Two limit switches end the tilt of a welding positioner. They need a mount beside the tilt bearing, 120 a year.

Origin on the tilt axis; u runs down the sloping bearing pad and v square to it, upward. Depths are outward from the pad's side face.

- Pad side: from v = −119 to −89, with M6 threads at u = ±45, v = −104.
- Switches: bodies 50 × 44 × 25 mm, each held by two M4 × 30 screws 32 mm apart through its 25 mm thickness. The pairs' middles are 140 mm from the axis, at −90° and −35° from u, square to the radius.
- Rollers: 14 mm wide, centred 12.5 mm above the switch's mounting face.
- Two cams, up to 85 mm radius, at depths 8 to 18 and 18 to 28. Each must meet its roller over at least 6 mm.

The switches need about 1 mm of adjustment toward the cams. Loads are light: roller springs and knocks.

Both switches can lie on one flat plate screwed to the pad's side, so it is a laser cutting in S235.

The cams settle the thickness. A 6 mm plate puts the rollers at depths 11.5 to 25.5, where they overlap the inner cam by 6.5 mm and the outer by 7.5. It also gives the M4 screws a thread: 5 mm of each reaches past the switch body.

The outline is a foot over the two M6 screws, with one lobe straight down for the −90° switch and an arm out to the −35° one. Its inner edge stays outside the cams' 85 mm radius.

The M6 screws pass through 8 mm holes under washers. That allows 1 mm of movement each way, so the plate can be set toward the cams and then clamped. The corners are rounded to 6 mm, because the plate is exposed on the machine's side.

The part in build123d (millimetres):

```python
"""Switch bracket. Its wide holes let the switches be set toward the cams.

x is u and y is v; z = 0 is the outer face, and z runs inward to the pad's side at z = 6.
"""

from math import cos, radians, sin
from build123d import *

SLOPE = 45
BLOCK_HEIGHT = 88.9
PAD_T = 30
PAD_HOLE_T = -BLOCK_HEIGHT - PAD_T / 2
PAD_HOLE_SS = (-45, 0, 45)
SWITCH_ANGLES = (-135, -80)
SWITCH_L = 50
SWITCH_R = 115
SWITCH_HOLES = 32
BRACKET_T, BRACKET_HOLE = 6, 8
BRACKET_OUTLINE = ((-62, -92), (62, -86), (104, -40), (156, -74), (126, -122), (60, -122), (26, -170), (-26, -170), (-62, -120))
Z = Vector(0, 0, 1)
CUT = Mode.SUBTRACT
UP = (Align.CENTER, Align.CENTER, Align.MIN)


def polar(r, angle, centre=(0, 0)):
    return centre[0] + r * cos(radians(angle)), centre[1] + r * sin(radians(angle))


def at(origin, z=Z, x=None):
    return Location(Plane(origin, x_dir=x, z_dir=z))


def rods(d, starts, way, length, mode=Mode.ADD):
    with Locations(*(at(start, way) for start in starts)):
        Cylinder(d / 2, length, align=UP, mode=mode)


def disc(d, z0, z1, mode=Mode.ADD, points=((0, 0),)):
    rods(d, [(*p, min(z0, z1)) for p in points], Z, abs(z1 - z0), mode)


def holes(d, points, z0, z1):
    disc(d, z0, z1, CUT, points)


def outline(points, radius=0, plane=Plane.XY):
    with BuildSketch(plane) as shape:
        with BuildLine():
            Polyline(*points, close=True)
        make_face()
        if radius:
            fillet(shape.vertices(), radius)
    return shape.sketch


FAR_PAD_HOLES = [(6, s, 1) for s in PAD_HOLE_SS[::2]]
SWITCH_SCREW_R = SWITCH_R + SWITCH_L / 2
SWITCH_SCREWS = [polar(v, a + SLOPE + 90, polar(SWITCH_SCREW_R, a + SLOPE)) for a in SWITCH_ANGLES for v in (-SWITCH_HOLES / 2, SWITCH_HOLES / 2)]
BRACKET_SCREWS = [(s, PAD_HOLE_T) for _, s, _ in FAR_PAD_HOLES]

with BuildPart() as bracket:
    extrude(outline(BRACKET_OUTLINE, 6), BRACKET_T, Z)
    holes(BRACKET_HOLE, BRACKET_SCREWS, 0, BRACKET_T)
    holes(4, SWITCH_SCREWS, 0, BRACKET_T)

result = bracket.part
```
